Each pole of our 100 A breaker needs a conductor from the supply terminal to the fixed contact; three poles, 600,000 a year. It must also help to throw the contact open in a 25 kA fault.

Heights are from the panel, lengths from the breaker's middle toward the supply end.

- Terminal: an M6 screw at 57 mm, for a lug with a 6.4 mm hole. The conductor lies on a plastic shelf at height 24, over a trapped nut.
- Way down: between a fibre baffle ending at 41.3 mm and a wall at 46 mm, with ribs 12.5 mm apart.
- Fixing: an M3 screw from behind at 32 mm, through a pad at height 5. Its point reaches height 8.2.
- Contact: a 6 x 6 mm tip, brazed on at 27 mm, with its back at height 14.
- The moving arm runs from the tip toward the load end, its underside at height 17.

The arc chute around it is 12.5 mm wide inside at its narrowest. Terminals may warm by 80 K.

The strap has to carry 100 A coolly and turn its own current against the arm's. It is copper strip, cut and bent in a progressive die, then silver plated for the terminal joint.

The section is 12 x 2.5 mm, or 3.3 A/mm². Over some 85 mm of length that is 0.05 mΩ, so only 0.5 W at 100 A.

From the terminal it drops to the floor, runs under the contact, and doubles back in a loop. In the upper limb the current flows toward the supply end, opposite to that in the arm 3 mm above, and the two repel. A strap that came straight to the tip from the load side would do the same, but the terminal is at the other end. The limb runs on 6 mm past the tip, where the arc can move off the silver.

Bends have a 2 mm inner radius. At the screw a drawn collar adds 0.8 mm, for 3.3 mm of M3 thread without a nut.

The model, in OpenSCAD:

```openscad
// Line strap.

$fn = 96;

LENGTH = 130;
SHELF = 24;
TERMINAL_Y = 57;
LUG_HOLE = 6.4;
PAD = 5;
LINE_SCREW_Y = 32;
STRAP_T = 2.5;
STRAP_R = 2;
STRAP_W = 12;
STRAP_COLLAR = 0.8;
LEG_Y = 41.5;
LOOP_Y = 21;
RUNNER_Y = 36;
LOOP_Z = PAD + 2 * (STRAP_T + STRAP_R);
CORNER_R = 1.5;
eps = 0.01;

function arc(centre, r, start, end) =
    let (n = ceil($fn * abs(end - start) / 360))
    [for (i = [0:n]) let (a = start + (end - start) * i / n)
        centre + r * [cos(a), sin(a)]];

// From the terminal down to the floor; the line strap then doubles back under its contact.
module strap_profile() {
    inner = STRAP_R;
    outer = STRAP_R + STRAP_T;
    top = [LEG_Y + outer, SHELF - inner];
    low = [LEG_Y - inner, PAD + outer];
    loop = [LOOP_Y, PAD + outer];
    polygon(concat(
        [[LENGTH / 2, SHELF + STRAP_T]],
        arc(top, outer, 90, 180),
        arc(low, inner, 0, -90),
        arc(loop, inner, -90, -270),
        [[RUNNER_Y, LOOP_Z - STRAP_T], [RUNNER_Y, LOOP_Z]],
        arc(loop, outer, -270, -90),
        arc(low, outer, -90, 0),
        arc(top, inner, 180, 90),
        [[LENGTH / 2, SHELF]]
    ));
}

// The strap from above, rounded at the terminal end.
module strap_outline() {
    hull() {
        translate([-STRAP_W / 2, 0])
            square([STRAP_W, 1]);
        for (x = [-1, 1])
            translate([x * (STRAP_W / 2 - CORNER_R), LENGTH / 2 - 1 - CORNER_R])
                circle(CORNER_R);
    }
}

// A bent bar with a hole for the terminal and an M3 thread.
module strap(screw_y) {
    difference() {
        union() {
            intersection() {
                rotate([90, 0, 90])
                    linear_extrude(STRAP_W + 1, center = true)
                        strap_profile();
                linear_extrude(SHELF + STRAP_T + 1)
                    strap_outline();
            }
            // M3 in a drawn collar, for a screw from behind.
            translate([0, screw_y, PAD + STRAP_T / 2])
                cylinder(d = 3 + STRAP_T, h = STRAP_T / 2 + STRAP_COLLAR);
        }
        translate([0, TERMINAL_Y, SHELF - eps])
            cylinder(d = LUG_HOLE, h = STRAP_T + 2 * eps);
        translate([0, screw_y, PAD - eps])
            cylinder(d = 3, h = STRAP_T + STRAP_COLLAR + 2 * eps);
    }
}

strap(LINE_SCREW_Y);
```
